- The bar by which an operator, often in gloves, steers a hanging gripper. One per machine, 200 a year.
- Datum: centre of the gripper's top face; x away from the operator, z up.
- It is held on the outer faces of two end plates at y = ±190. At z = −78 the plates reach from x = −145 to 145.
- A 186 mm wide valve panel stands on the operator's side, near x = −275, carried by a cross bar at z = 15 that the handle holds at both ends. Its levers reach up to z = 124.
- A gloved hand needs 45 mm above the levers.
- Normal push is 50 N; allow 500 N at the top if the operator stumbles.
- Outdoor dust.

A single bent tube makes the grip, the two uprights and the arms that reach back to the gripper. S235 tube, 22.2 × 2 mm, fits the hand and welds directly to the plates.

The arms run along the plates at z = −78, with 65 mm of overlap for the welds, and reach out to x = −290. The uprights carry the top bar at z = 185. Its underside is 50 mm above the levers. The arms are 402 mm apart on centres, so the tube lies flat against both plates.

A 500 N pull at the top, 263 mm above the arms, puts 66 N m on each side. With a section modulus of 590 mm³ that is 111 MPa, under half of yield.

All four bends have a 45 mm centre-line radius, about twice the tube's diameter, so one bending tool makes the whole piece.

CAD program (CadQuery, mm):

```python
"""Handle."""

import cadquery as cq

HANDLE = (22.225, 2)
HOOD_L = 380
HANDLE_X = (-80, -290)
HANDLE_Z = (-78, 185)
HANDLE_R = 45
HANDLE_Y = (HOOD_L + HANDLE[0]) / 2

d, wall = HANDLE
(near, far), (low, high) = HANDLE_X, HANDLE_Z
side = [(near, low), (far, low), (far, high)]
points = [(x, -HANDLE_Y, z) for x, z in side] + [(x, HANDLE_Y, z) for x, z in side[::-1]]
path = cq.Wire.makePolygon([cq.Vector(*p) for p in points]).fillet(HANDLE_R)

result = (
    cq.Workplane("ZY", origin=(near, -HANDLE_Y, low))
    .circle(d / 2)
    .circle(d / 2 - wall)
    .sweep(path)
)
```
